- The battery of a small drone slides forward onto this part, by feel, and hangs from it.
- Datum: ground under the craft's centre; y aft, z up.
- Above: flat plate at z = 29, with M2 screws coming down at (0, -55), (0, -16), (0, 38).
- Below: battery top at z = 23.3.
- Battery hooks, y = -58 to 42: the slot between them is 20.6 wide up to z = 26.1, then 15.6 wide. Its front mouth flares by 0.8 on each side and at the top.
- Two foam pads, 10 x 20 mm, centred at y = -36 and 24, must be held down to z = 23.9. Together they push up with 10 N.
- A hard landing drives the drone down on its battery with 88 N.
- The battery may arrive 3 mm aside or 2 mm low.
- 150 needed yearly.

A tee section answers the hooks: a flange 20 mm wide and 2.2 mm thick, under a 15 mm neck. Its underside at z = 23.9 squeezes the foam and stays 0.6 mm off the battery. In a landing the foam yields and the broad underside takes the 88 N, at well under 0.1 MPa.

Finding the rail by feel needs a lead-in. The last 8 mm narrows by 2 mm a side, its flange top drops 1.2 mm, and a central ramp of 0.9 mm guides the foam under. With the hooks' flare, this just catches a battery 3 mm aside or 2 mm low. These tapers on every side favour powder printing in PA12 over a cut extrusion.

The rail is 110 mm long, which covers the hooks' full length. Two pockets from above save mass and leave a 1 mm floor. The three screws enter brass inserts in 3 mm bores, 4.3 mm deep.

The model, in FreeCAD:

```python
"""Battery rail. A tee whose rear end tapers on every side, to lead the hooks and the foam on."""

import FreeCAD as App
import Part
from FreeCAD import Vector

GAP = 0.3  # between printed pieces
M2_CLEAR = 2.4
INSERT_D = 3
PLATE_Z = 29
RAIL_SCREWS = [(0, -55), (0, -16), (0, 38)]
FOOT_H = 2.2
PACK_WALL = 1.2
CELL_BAY = 18.7
LID_Z = FOOT_H + PACK_WALL + CELL_BAY
LID_TOP = LID_Z + PACK_WALL
RAIL_Y, RAIL_NECK, RAIL_FLANGE, RAIL_LIP, RAIL_PLAY = (-60, 50), 7.5, 10, 2.2, 0.6
RAIL_Z = LID_TOP + RAIL_PLAY
LEAD_IN = 8
LEAD_IN_SIDE = 2
LEAD_IN_DROP = 1.2
LEAD_IN_RISE = 0.9
FOAM = (10, 20, 1.5)


def both_sides(half):
    """A closed outline, symmetric about its first coordinate's zero, from one half of it."""
    return [*half, *[(-a, b) for a, b in reversed(half) if a]]


def prism(points, direction):
    """A closed outline of 3D points, extruded along a vector."""
    return Part.Face(Part.makePolygon([*points, points[0]])).extrude(direction)


def across(outline, half):
    """A (y, z) outline, extruded to half on each side of x = 0."""
    return prism([Vector(-half, y, z) for y, z in outline], Vector(2 * half, 0, 0))


def upright(half):
    """The rail's plan at a half width, from its underside up to the plate."""
    outline = both_sides([(half, front), (half, taper), (half - LEAD_IN_SIDE, rear)])
    return prism([Vector(x, y, RAIL_Z) for x, y in outline], Vector(0, 0, PLATE_Z - RAIL_Z))


front, rear = RAIL_Y
taper, lip = rear - LEAD_IN, RAIL_Z + RAIL_LIP
flange = across(
    [(front, RAIL_Z), (rear, RAIL_Z), (rear, lip - LEAD_IN_DROP), (taper, lip), (front, lip)], RAIL_FLANGE
)
rail = flange.common(upright(RAIL_FLANGE)).fuse(upright(RAIL_NECK)).removeSplitter()
rail = rail.cut(across([(taper, RAIL_Z), (rear, RAIL_Z), (rear, RAIL_Z + LEAD_IN_RISE)], FOAM[0] / 2 + GAP))

# lightening pockets
width = 2 * RAIL_NECK - 3
for (_, a), (_, b) in zip(RAIL_SCREWS, RAIL_SCREWS[1:]):
    pocket = Part.makeBox(width, b - a - 8, PLATE_Z - RAIL_Z, Vector(-width / 2, a + 4, RAIL_Z + 1))
    pocket = pocket.makeFillet(2, [e for e in pocket.Edges if e.BoundBox.ZLength > 1])
    rail = rail.cut(pocket)

for x, y in RAIL_SCREWS:
    hole = Part.makeCylinder(M2_CLEAR / 2, PLATE_Z - RAIL_Z + 2, Vector(x, y, RAIL_Z - 1))
    bore = Part.makeCylinder(INSERT_D / 2, 4.3 + 1, Vector(x, y, PLATE_Z - 4.3))
    rail = rail.cut(hole).cut(bore)

result = rail.removeSplitter()
Part.show(result)
```
